Flat cable bands follow a wafer table as it travels 200 mm. A bracket on the table's far side must hold their hanger out over the cable tray and pass the table's earth.

Datum: the table's top left far corner; x right, y away from the table, z up.

- Table's far face: M3 threads at x 23 and 34, z -14.
- Hanger: bears upward at z -7.5, with a bar 14 x 67 mm centred on (9, 62) and a 10 mm boss at (34, 41.5). M3 screws come up at (9, 32) and (9, 92), and the M4 earth screw at the boss. All three need threads.
- Load: hanger, clamp and bands, about 2 N at the bar.
- A chuck may overhang the table, so stay below z 0.
- At the end of travel a granite post stands at x 68.

Accelerations reach 2 m/s². Clean room, 20 ±1 °C. One for each of 20 stages a year.

One folded sheet can reach from the table's side to the hanger. I use 304 stainless, 3.04 mm thick, laser-cut and bent on a brake. It needs no coating that would block the earth path, and it is thick enough to tap: six threads of M3, or four of M4, hold the screws without nuts.

The top lies 4.5 mm below the table's, out of the chuck's way. A leg 25 mm wide and 17 mm deep folds down against the table. Its screw holes are 9.5 mm below the top, 1.7 mm clear of the bend. A hole cut in the flat needs about two thicknesses, 6 mm, to stay round on the brake, so these two are drilled after bending. The far edge is folded down as well. Its bend starts only 2.4 mm from the hanger's far M3 thread, at y 92, so that hole too is drilled and tapped after bending.

In plan the sheet follows what it holds: it is 36 mm long over the clamp bar, and runs on to x 40 only where the earth boss and the leg need it. That keeps 28 mm from the post.

The load is light: 2 N x 62 mm = 124 N·mm on the leg's section of 25 x 3.04² / 6 = 38.5 mm³ is about 3 MPa.

The part in CadQuery (millimetres):

```python
"""Cable hood. The origin lies 15 mm left of the table's top left far corner and 4.5 mm below it."""

import cadquery as cq

BOTH = (-1, 1)
M3_CLEARANCE = 3.4
SHEET = 3.04
TABLE_W = 200
TABLE_Y = 93
EARTH_LANE = -20.5
X_LOOP_Y = 255
HOOD_L, HOOD_W, HOOD_H, HOOD_NEAR, HOOD_LEG, HOOD_LEG_W = 36, 102, 17, 27, (30, 55), 62
HOOD = (205, TABLE_Y + TABLE_W / 2)
HOOD_HOLES = [(x, -9.5) for x in (38, 49)]
X_HANGER = (229 - HOOD[0], X_LOOP_Y - HOOD[1])
CLAMP_HOLES = [(X_HANGER[0], X_HANGER[1] + s * 30) for s in BOTH]
EARTH = (X_HANGER[0] + 25, X_HANGER[1] + EARTH_LANE)


def block(x, y, z):
    """A box between pairs of coordinates."""
    (x0, x1), (y0, y1), (z0, z1) = x, y, z
    return cq.Workplane("XY", origin=(x0, y0, z0)).box(x1 - x0, y1 - y0, z1 - z0, centered=False)


def channel(length, width, height, t):
    """Sheet folded to a U along x, with an inner radius of one thickness."""
    outside = block((0, length), (0, width), (-height, 0)).edges("|X and >Z").fillet(2 * t)
    inside = block((0, length), (t, width - t), (-height, -t)).edges("|X and >Z").fillet(t)
    return outside.cut(inside)


hood = (
    channel(HOOD_LEG[1], HOOD_W, HOOD_H, SHEET)
    .cut(block((0, HOOD_LEG[0]), (0, HOOD_NEAR), (-HOOD_H, 0)))
    .cut(block((HOOD_L, HOOD_LEG[1]), (HOOD_LEG_W, HOOD_W), (-HOOD_H, 0)))
)

screw_holes = (
    cq.Workplane("XZ", origin=(0, SHEET, 0))
    .pushPoints(HOOD_HOLES)
    .circle(M3_CLEARANCE / 2)
    .extrude(SHEET)
)
clamp_holes = cq.Workplane("XY").pushPoints(CLAMP_HOLES).circle(3 / 2).extrude(-SHEET)
earth_hole = cq.Workplane("XY").center(*EARTH).circle(4 / 2).extrude(-SHEET)

result = hood.cut(screw_holes).cut(clamp_holes).cut(earth_hole)
```
